Two cable bundles run side by side up the outside of a robot. At three places a post has to stand beside them, so that a strap can hold them to it.

Take the flat mounting face as height 0, and the bundles' common plane, square to that face, as x = 0. Both bundles are soft, and Ø52 with the rubber tape that is wound round the pair, 84 mm wide, at each post. The strap presses them into each other, so their centres lie at heights 49 and 85. The mounting face has two M6 threads at x = 46, spaced 32 mm apart along the bundles. The strap is 40 mm wide, goes round the bundles, and ends in two flat tabs that need M4 threads at heights 13 and 121, in a surface at x = 26.

The hanging loops weigh about 3 kg together and swing as the arm moves. It is wet and dusty there. We use 4,500 posts a year.

One bend makes this part: an angle of 4 mm S235 sheet, 50 mm wide. The upright's face lies at x = 26, so it touches both bundles and serves as the fourth side of the clamp. The foot turns away from the bundles and reaches x = 60, which leaves its two M6 screws free for a key while the cables are in place.

The upright ends at height 128, 7 mm beyond the upper thread. The lower thread, at 13, lies beyond the bend, whose outside radius is 8 mm, but its edge is only 3 mm from the bend's end. A hole cut there first would be pulled out of shape in the brake, so this one is drilled and tapped after bending.

Four millimetres is chosen for the threads: it gives an M4 screw more than five turns without a nut. Strength is no issue. A 30 N pull at mid-height bends the foot of the upright with 30 × 67/133 = 15 MPa.

Laser cutting and a single brake stroke need no special tooling. Powder coating protects the steel, but it lies thin on sharp edges and does not blunt them. The swinging bundles rub through the tape on the upright's two long edges on their side, and sharp edges would cut into it. So a radius cutter rounds these edges to 1 mm on the flat blank, before bending and coating. The round runs the blank's whole length, so it goes on round the bend and under the foot. Between the rounds 48 mm of the face stay flat, enough for the 40 mm strap.

The model, in OpenSCAD:

```openscad
// Clamp post. Height above the mounting face runs along y, and the bundles run along z.

$fn = 96;

PLATE = 4;  // sheet steel
BUNDLE_D = 52;
CLAMP_WIDTH = 50;
EDGE_ROUND = 1;  // on the long edges that the bundles rub on
CLAMP_LEG = BUNDLE_D / 2;
CLAMP_REACH = 128;
SADDLE_HOLES = [13, 121];
CLAMP_SCREW_X = 46;
CLAMP_SCREW_PITCH = 32;
CLEARANCE = 6.6;  // M6
SADDLE_THREAD = 4;  // M4
FOOT_END = 60;
BEND = 2 * PLATE;  // outside radius; the inside radius is one thickness
eps = 0.01;

// Section from the bend's axis out to the skin, with the skin's edges rounded
module section() {
    intersection() {
        offset(r = EDGE_ROUND) offset(delta = -EDGE_ROUND)
            square([2 * BEND, CLAMP_WIDTH], center = true);
        translate([0, -CLAMP_WIDTH])
            square([2 * BEND, 2 * CLAMP_WIDTH]);
    }
}

// Everything behind the outer skin; the rounding runs on round the bend and under the foot
module envelope() {
    hull() {
        translate([CLAMP_LEG + BEND, BEND, 0])
            rotate_extrude() section();
        translate([CLAMP_LEG + BEND, CLAMP_REACH - eps, 0])
            rotate([90, 0, 180]) linear_extrude(eps) section();
        translate([FOOT_END, BEND, 0])
            rotate([90, 0, 270]) linear_extrude(eps) section();
    }
}

// The open space inside the angle
module inside() {
    translate([CLAMP_LEG + PLATE, PLATE, 0])
        linear_extrude(CLAMP_WIDTH + 2, center = true)
            offset(r = PLATE) offset(delta = -PLATE)
                square([2 * FOOT_END, 2 * CLAMP_REACH]);
}

module screw_holes() {
    for (z = [-CLAMP_SCREW_PITCH / 2, CLAMP_SCREW_PITCH / 2])
        translate([CLAMP_SCREW_X, PLATE + 0.5, z])
            rotate([90, 0, 0]) cylinder(d = CLEARANCE, h = PLATE + 1.5);
}

module saddle_threads() {
    for (y = SADDLE_HOLES)
        translate([CLAMP_LEG - 0.5, y, 0])
            rotate([0, 90, 0]) cylinder(d = SADDLE_THREAD, h = PLATE + 1);
}

difference() {
    envelope();
    inside();
    screw_holes();
    saddle_threads();
}
```
